- Closes a servo motor's rear and holds the fixed bearing and the power connector. z runs from the mounting face; angles about the shaft.
- Frame at z 73: spigot 85.46, 6 long, with O-ring; M4 threads 13 deep at (40.5, 24) and quarter turns.
- Bearing 15 × 35 × 11, z 88 to 99. A plate clamps it from the front: M3 at radius 22 (60°, 180°, 300°), 3 mm pegs, 1.5 high, at 22.5 (0°, 120°, 240°). Its circlip goes on from behind.
- Winding: 78 diameter, to z 88. Its plug, at radius 30.3 and 60°, is pushed in from behind.
- Encoder base at z 103: socket 74, 5 deep; M3 at radius 24.5 (0°, 120°, 240°) and at (40.5, −23) and quarter turns.
- Connector at 180°, z 87.5, 52 from the axis, turned 8°; its flange, 1.2 thick on a 0.4 gasket, is held by two M3 at ±(7.8, 6) from its middle, along z and y before the turn; hood screws M3, 21.5 × 32. One M3 earth point inside.
- 340 N radial, 240 N thrust; IP67; 90 °C. 20,000 a year.

With so many faces on one shell, die casting is the only cheap way at this volume. A380 takes the threads, and a slide forms the connector's pad and the way for its leads.

The bearing sits in a 35.01 mm seat against a turned floor. The nest's rim lies at z 88.2, 0.2 mm short of the bearing's face, so the clamping plate bears on the ring and not on the casting. The rear wall is 4 mm thick. A 30 mm hole in it lets the circlip through, and a curved hatch 7.2 mm wide lets the winding's plug in, with room for its leads beside it.

The frame's spigot enters an 85.50 mm socket, whose mouth flares at 20° to squeeze the O-ring as the joint closes. Towards the encoder stands a 73.96 mm spigot with its own groove. The connector's flange and gasket lie in a recess 1.6 mm deep in the pad, at its 8° turn. The tie screws seat at z 96.5, so an M4 × 35 has 11.5 mm of thread in the frame.

CAD program (build123d, mm):

```python
"""Rear bracket."""

from functools import cache
from math import cos, radians, sin, tan
from build123d import *

FRAME_TO = 73
BASE_FROM = 103
LENGTH = 139
DRAFT, CORE_DRAFT, STOCK, LEAD_IN = 1, 2, 0.5, 0.5  # die castings
FLANGE = 90
FLANGE_DIAGONAL = 120
BODY_R, RIB_IN, RIB_OUT, RIB_BLEND = 44.5, 20, 28, 0.8
TIE_AT = (40.5, 24)
TIE_SEAT = 96.5
RIB_CORE_D = 4.6
TIE_LEAD_D = 3.4
BAR_TO, BAR_END, TAIL_R = 78, 17, 42
LUG_IN, LUG_SLOPE, LUG_ROUND, LUG_SCREW_AT = 13, 30, 2.5, (40.5, -23)
COVER_WALL = 2.5
FRAME_PILOT_D, TAIL_PILOT_D, PILOT_PLAY = 85.5, 74, 0.04
PILOT_H, SOCKET_DEPTH = 4.5, 5
REAR_SOCKET_DEPTH = 6.3
GLAND_W = 1.5
GLAND_DEPTH = 0.75
GLAND_LAND = 1.5
RAMP_L = 1.2
RAMP_ANGLE = 20
ROOM_R = 40.3
ROOM_FLOOR_R = 39.3
PAD_FACE, PAD_W, PAD_TO, PAD_ROUND, POWER_Z, POWER_TILT = 52, 38, 101.5, 1, 87.5, 8
HOOD_PITCH, HOOD_SINK_D, POWER_SCREW_AT, PAD_LEAD = (21.5, 32), 3.8, (7.8, 6), 7.4
KEY_POCKET, KEY_POCKET_AT = (4.5, 3.2, 1), (4, 15.5)
POWER_FLANGE = (11, 29.5)
POWER_EAR_R = 3.8
POWER_WINDOW, POWER_LOBE, WINDOW_DRAFT = (7, 26), 4.5, 1.5
POWER_RECESS = 1.6
RECESS_PLAY = 0.2
REAR_BEARING = (15, 35, 11)
REAR_BEARING_Z = 88
SEAT_PLAY = 0.01
REAR_NEST_R = 21
REAR_HOLE_D = 30
PLATE_D = 53
PLATE_GAP = 0.2
PLATE_SCREW_R = 22
PLATE_PEG_R = 22.5
PLATE_PEG_HOLE = 3.3
PLATE_PEG_DEPTH = 2
HATCH_R, HATCH_W, HATCH_FROM, HATCH_ARC = 30.1, 7.2, 43, 53  # the opening in the rear bracket through which the stator is plugged
EARTH_ANGLE, EARTH_R, EARTH_SEAT = 270, 33, 92.5
BASE_SCREW_R = 24.5
BOSS_D = 7
PITCH = {2.5: 0.45, 3: 0.5, 4: 0.7, 5: 0.8}
TAP_DRILL = {2.5: 2.05, 3: 2.5, 4: 3.3, 5: 4.2}
CLEARANCE = {2.5: 2.9, 3: 3.4, 4: 4.5}
LUG_THREAD = 7
BOSS_THREAD = 7.5
PAD_THREAD = 6
REAR_FLOOR = REAR_BEARING_Z + REAR_BEARING[2]
REAR_NEST_FROM = REAR_BEARING_Z + PLATE_GAP
TIE_WAIST = (FRAME_TO - STOCK + TIE_SEAT) / 2
UP = (Align.CENTER, Align.CENTER, Align.MIN)
DOWN = (Align.CENTER, Align.CENTER, Align.MAX)
OVER = Rot(180, 0, 0)


def lean(height, angle=DRAFT):
    """How far a drafted wall moves over a height."""
    return height * tan(radians(angle))


def swung(point, angle):
    """A point turned about the shaft."""
    c, s = cos(radians(angle)), sin(radians(angle))
    return point[0] * c - point[1] * s, point[0] * s + point[1] * c


def pattern(point, count, start=0):
    """A point repeated evenly round the shaft."""
    return [swung(point, start + 360 * k / count) for k in range(count)]


def level(z):
    return Plane.XY.offset(z)


TIES = pattern(TIE_AT, 4)
LUG_SCREWS = pattern(LUG_SCREW_AT, 4)
PLATE_SCREWS = pattern((PLATE_SCREW_R, 0), 3, 60)
PLATE_PEGS = pattern((PLATE_PEG_R, 0), 3)
BASE_SCREWS = pattern((BASE_SCREW_R, 0), 3)
EARTH_AT = swung((EARTH_R, 0), EARTH_ANGLE)
PAD = Plane((-PAD_FACE, 0, POWER_Z), x_dir=(0, 0, 1), z_dir=(-1, 0, 0))
POWER = Plane(PAD * Rot(0, 0, POWER_TILT))
HOOD_HOLES = [(i * HOOD_PITCH[0] / 2, j * HOOD_PITCH[1] / 2) for i in (-1, 1) for j in (-1, 1)]
POWER_SCREWS = pattern(POWER_SCREW_AT, 2)


def outline(points, plane=Plane.XY):
    """A closed outline; a third number rounds that corner."""
    with BuildSketch() as sketch:
        with BuildLine():
            Polyline(*[p[:2] for p in points], close=True)
        make_face()
        for x, y, radius in (p for p in points if len(p) == 3):
            fillet(sketch.vertices().sort_by_distance((x, y, 0))[0], radius)
    face = sketch.face()
    return plane * (face if face.normal_at().Z > 0 else -face)


def half_section(points):
    """Radius and z of a round body."""
    return outline(points, Plane.XZ)


def oblong(x0, x1, y0, y1, z, radius=0):
    corner = (radius,) if radius else ()
    return outline([(x, y, *corner) for x, y in ((x0, y0), (x1, y0), (x1, y1), (x0, y1))], level(z))


def drill_depth(thread, depth):
    """A blind tap hole is drilled three pitches deeper than its thread."""
    return depth + 3 * PITCH[thread]


@cache
def tapped_hole(thread, depth):
    """A blind threaded hole, from z = 0 down."""
    core, bottom = TAP_DRILL[thread] / 2, -drill_depth(thread, depth)
    with BuildPart() as hole:
        revolve(half_section([(0, 0), (thread / 2, 0), (thread / 2, -depth), (core, -depth), (core, bottom), (0, bottom - lean(core, 31))]), Axis.Z)
    return hole.part


@cache
def boss(d, height, draft=CORE_DRAFT):
    """A drafted boss that hangs down from its top face at z = 0."""
    with BuildPart() as part:
        Cone(d / 2 + lean(height, draft), d / 2, height, align=DOWN)
    return part.part


def pilot(d, face, height=PILOT_H):
    """Radius and z along a spigot, from its tip to the joint face, past the O-ring gland."""
    r = (d - PILOT_PLAY) / 2
    steps = [(r - 0.3, height), (r, height - 0.3), (r, GLAND_LAND + GLAND_W), (d / 2 - GLAND_DEPTH, GLAND_LAND + GLAND_W),
             (d / 2 - GLAND_DEPTH, GLAND_LAND), (r, GLAND_LAND), (r, 0)]
    return [(radius, face + z) for radius, z in steps]


def socket(d, face, depth=SOCKET_DEPTH):
    """Radius and z along the bore that takes a spigot, from the ramp that squeezes its O-ring to the floor."""
    return [(d / 2 + lean(RAMP_L, RAMP_ANGLE), face), (d / 2, face + RAMP_L), (d / 2, face + depth)]


def cast_pilot(d, face, height=PILOT_H):
    """A spigot as cast, with its stock, from its root to its tip."""
    return [(d / 2 + STOCK + lean(height), face + STOCK), (d / 2 + STOCK, face + height + STOCK)]


def outside_of(profile):
    """All that lies outside and beyond a turned profile, which runs from its innermost point outward."""
    (r0, z0), (_, z1) = profile[0], profile[-1]
    far = z0 + (z0 - z1)
    return half_section([*profile, (FLANGE_DIAGONAL, z1), (FLANGE_DIAGONAL, far), (r0, far)])


def inside_of(profile):
    return half_section([(0, profile[0][1]), *profile, (0, profile[-1][1])])


def lug_section(z, radius):
    """The rib that ends in a cover lug, on the +x side."""
    less = lean(z - FRAME_TO)
    root, top = RIB_OUT + 1, BODY_R - less
    return outline([(root, -RIB_OUT + less), (top, -RIB_OUT + less, radius), (top, -LUG_IN - less + lean(LUG_ROUND, LUG_SLOPE), radius),
                    (top - 6, -LUG_IN - less + lean(LUG_ROUND + 6, LUG_SLOPE))])


def lugged_section(z, radius, blend):
    """The round body with its four lugs blended into it."""
    with BuildSketch() as sketch:
        Circle(radius)
        with PolarLocations(0, 4):
            add(lug_section(z, blend))
        fillet([v for v in sketch.vertices() if abs(Vector(v).length - radius) < 0.01 and abs(v.Y) > 1], blend)
    return sketch.face()


def power_outline(more=0):
    """The power receptacle's flange, which widens to its two ears."""
    (x, y), half_w, half_l = POWER_SCREW_AT, POWER_FLANGE[0] / 2, POWER_FLANGE[1] / 2
    half = [(half_w - 0.8, -half_l, 3), (x + POWER_EAR_R + 1.4, y + 1.8, POWER_EAR_R), (half_w + 0.5, y + POWER_EAR_R + 1), (half_w, half_l, 3)]
    with BuildSketch() as sketch:
        add(outline([*half, *[(-px, -py, *r) for px, py, *r in half]]))
        if more:
            offset(amount=more)
    return sketch.face()


REAR_SOCKET = socket(FRAME_PILOT_D, FRAME_TO, REAR_SOCKET_DEPTH)
REAR_SEAT_R = (REAR_BEARING[1] + SEAT_PLAY) / 2
REAR_SEAT = [(PLATE_D / 2, REAR_NEST_FROM - 1), (PLATE_D / 2, REAR_NEST_FROM), (REAR_SEAT_R + LEAD_IN, REAR_NEST_FROM),
             (REAR_SEAT_R, REAR_NEST_FROM + LEAD_IN), (REAR_SEAT_R, REAR_FLOOR)]
TAIL_BORE_R = TAIL_PILOT_D / 2 - COVER_WALL
TAIL_JOINT = [(TAIL_BORE_R - 1, BASE_FROM + PILOT_H), *pilot(TAIL_PILOT_D, BASE_FROM)]
TAIL_FACE = [(TAIL_BORE_R, BASE_FROM + PILOT_H + STOCK), (TAIL_BORE_R, BASE_FROM)]


def key_pocket():
    """The pocket that keys the hood of the cable plug."""
    with BuildSketch() as sketch:
        RectangleRounded(*KEY_POCKET[:2], 1.4)
    return sketch.face()


def power_window():
    """The mouth of the cored way for the power leads, with a lobe on each side that lightens the pad."""
    x, y = (size / 2 + 0.5 for size in POWER_WINDOW)
    half = [(x, -y, 2.5), (x + POWER_LOBE, 1.5, 1.5), (x, 3.5, 1.5), (x, y, 2.5)]
    return outline([*half, *[(-px, -py, r) for px, py, r in half]], POWER.offset(STOCK + 1))


def pad_leads():
    """Where the slide's pins stand in the pad's screw holes."""
    return [*[PAD * Pos(x, y) for x, y in HOOD_HOLES], *[POWER * Pos(x, y) for x, y in POWER_SCREWS]]


def hatch():
    """The cored opening over the stator's header, with room for the leads beside the plug"""
    with BuildPart() as part:
        with BuildSketch(level(BASE_FROM + STOCK)):
            SlotArc(CenterArc((0, 0), HATCH_R, HATCH_FROM, HATCH_ARC, mode=Mode.PRIVATE), HATCH_W)
        extrude(amount=BASE_FROM + STOCK - REAR_FLOOR, dir=(0, 0, -1), taper=-CORE_DRAFT)
    return part.part


REAR_ROOM = [(FRAME_PILOT_D / 2 - STOCK + lean(REAR_SOCKET_DEPTH, CORE_DRAFT), FRAME_TO - STOCK), (FRAME_PILOT_D / 2 - STOCK, FRAME_TO + REAR_SOCKET_DEPTH - STOCK),
             (ROOM_R, FRAME_TO + REAR_SOCKET_DEPTH - STOCK), (ROOM_FLOOR_R, REAR_FLOOR, 1.5)]


@cache
def rear_casting():
    start, end = FRAME_TO - STOCK, BASE_FROM + STOCK
    nest_from = REAR_NEST_FROM - STOCK
    pad_face, pad_side = -PAD_FACE - STOCK - lean(PAD_TO - start), PAD_W / 2 + lean(PAD_TO - POWER_Z)
    with BuildPart() as side:
        extrude(oblong(RIB_OUT + 2, BODY_R, RIB_IN, RIB_OUT, start, RIB_BLEND), TIE_SEAT - start, taper=DRAFT / 2)
        extrude(oblong(RIB_OUT + 2, BODY_R + lean(STOCK), -RIB_IN, BAR_END, start), BAR_TO - start, taper=DRAFT)
    with BuildPart() as pad:
        extrude(outline([(pad_face, -pad_side, 1.5), (4 - ROOM_R, -pad_side), (4 - ROOM_R, pad_side + 3), (0.05 - BODY_R, pad_side + 3),
                         (0.05 - BODY_R, pad_side, 1.5), (pad_face, pad_side, 1.5)], level(start)), PAD_TO - start, taper=DRAFT)
        fillet([e for e in pad.edges().group_by(Axis.Z)[-1] if e.center().Y < pad_side + 2 and e.center().X < -ROOM_R], PAD_ROUND)
    with BuildPart() as part:
        stations = [(start, BODY_R - 0.05, RIB_BLEND), (BAR_TO, BODY_R - 0.05 - lean(BAR_TO - start), RIB_BLEND), (end, TAIL_R, LUG_ROUND)]
        loft([level(z) * lugged_section(z, radius, blend) for z, radius, blend in stations], ruled=True)
        revolve(inside_of(cast_pilot(TAIL_PILOT_D, BASE_FROM)), Axis.Z)
        with PolarLocations(0, 4):
            add(side.part)
        add(pad.part)
        extrude(oblong(-BODY_R, -ROOM_R + 6, -RIB_IN - 2, 2 - PAD_W / 2, start), TIE_SEAT - start, taper=DRAFT / 2)  # joins the pad to the rib below it
        # winding room, bearing nest and screw bosses
        revolve(half_section([(0, start), *REAR_ROOM, (REAR_NEST_R + lean(REAR_FLOOR - nest_from, CORE_DRAFT), REAR_FLOOR, 1.5),
                              (REAR_NEST_R, nest_from), (REAR_SEAT_R - 0.3, nest_from), (REAR_SEAT_R - 0.7, REAR_FLOOR - STOCK, 0.8), (REAR_HOLE_D / 2, REAR_FLOOR - STOCK),
                              (REAR_HOLE_D / 2 + lean(end - REAR_FLOOR, CORE_DRAFT), end), (TAIL_BORE_R - 0.6, end), (TAIL_BORE_R - 0.4, end + PILOT_H), (0, end + PILOT_H)]),
                Axis.Z, mode=Mode.SUBTRACT)
        with Locations(*[Pos(x, y, nest_from) * OVER for x, y in PLATE_SCREWS]):
            add(boss(BOSS_D, REAR_FLOOR - nest_from))
        with Locations(*[Pos(x, y, nest_from) * OVER for x, y in PLATE_PEGS]):
            add(boss(BOSS_D - 1, REAR_FLOOR - nest_from))
        with BuildSketch(level(REAR_FLOOR)):
            with PolarLocations(BASE_SCREW_R, len(BASE_SCREWS)):
                Circle(BOSS_D / 2)
                Rectangle(BASE_SCREW_R - REAR_NEST_R + 2, BOSS_D, align=(Align.MAX, Align.CENTER))
        extrude(amount=EARTH_SEAT - REAR_FLOOR, taper=CORE_DRAFT)
        with Locations(Pos(*EARTH_AT, EARTH_SEAT - STOCK) * OVER):
            add(boss(BOSS_D, REAR_FLOOR - EARTH_SEAT + STOCK))
        add(hatch(), mode=Mode.SUBTRACT)
        # cored way for the wires, cored leads for the screw holes, and holes that lighten the lugs
        with Locations(*[Pos(x, y, TIE_WAIST) * way for x, y in TIES for way in (Rot(), OVER)]):
            add(boss(TIE_LEAD_D, TIE_WAIST - start), mode=Mode.SUBTRACT)
        extrude(power_window(), ROOM_R - PAD_FACE - 6, taper=WINDOW_DRAFT, mode=Mode.SUBTRACT)
        with Locations(*[place * Pos(0, 0, -PAD_LEAD) * OVER for place in pad_leads()]):
            add(boss(TAP_DRILL[3] - 0.2, PAD_LEAD + 2, DRAFT), mode=Mode.SUBTRACT)
        with Locations(*[Pos(x, y, BASE_FROM - LUG_THREAD) for x, y in LUG_SCREWS]):
            add(boss(RIB_CORE_D, BASE_FROM - LUG_THREAD - start, DRAFT), mode=Mode.SUBTRACT)
    return part.part


with BuildPart() as part:
    add(rear_casting())
    split(bisect_by=level(FRAME_TO))
    revolve(outside_of(TAIL_JOINT), Axis.Z, mode=Mode.SUBTRACT)
    for bore in (REAR_SOCKET, REAR_SEAT, TAIL_FACE):
        revolve(inside_of(bore), Axis.Z, mode=Mode.SUBTRACT)
    with Locations(PAD):
        Box(FLANGE, FLANGE, 3, align=UP, mode=Mode.SUBTRACT)
        with Locations(*HOOD_HOLES):
            add(tapped_hole(3, PAD_THREAD), mode=Mode.SUBTRACT)
            Cone(0, HOOD_SINK_D / 2, HOOD_SINK_D / 2, align=DOWN, mode=Mode.SUBTRACT)
    extrude(PAD * Pos(*KEY_POCKET_AT) * key_pocket(), -KEY_POCKET[2], mode=Mode.SUBTRACT)
    extrude(POWER * power_outline(RECESS_PLAY), -POWER_RECESS, mode=Mode.SUBTRACT)
    with Locations(*[POWER * Pos(x, y, -POWER_RECESS) for x, y in POWER_SCREWS]):
        add(tapped_hole(3, PAD_THREAD), mode=Mode.SUBTRACT)
    with Locations(*TIES):
        Hole(CLEARANCE[4] / 2, 2 * LENGTH)
    with Locations(*PLATE_SCREWS):
        Hole(CLEARANCE[3] / 2, 2 * LENGTH)
    with Locations(*[Pos(x, y, REAR_NEST_FROM) * OVER for x, y in PLATE_PEGS]):
        Hole(PLATE_PEG_HOLE / 2, PLATE_PEG_DEPTH)
    with Locations(*[Pos(x, y, BASE_FROM) for x, y in LUG_SCREWS]):
        Hole(3 / 2, LUG_THREAD)
    with Locations(Pos(*EARTH_AT, EARTH_SEAT)):  # bare seat for the earth lug
        Cylinder(BOSS_D / 2 + STOCK, STOCK, align=DOWN, mode=Mode.SUBTRACT)
    with Locations(Pos(*EARTH_AT, EARTH_SEAT) * OVER):
        add(tapped_hole(3, PAD_THREAD), mode=Mode.SUBTRACT)
    with Locations(*[Pos(x, y, BASE_FROM) for x, y in BASE_SCREWS]):
        add(tapped_hole(3, BOSS_THREAD), mode=Mode.SUBTRACT)

result = part.part
```
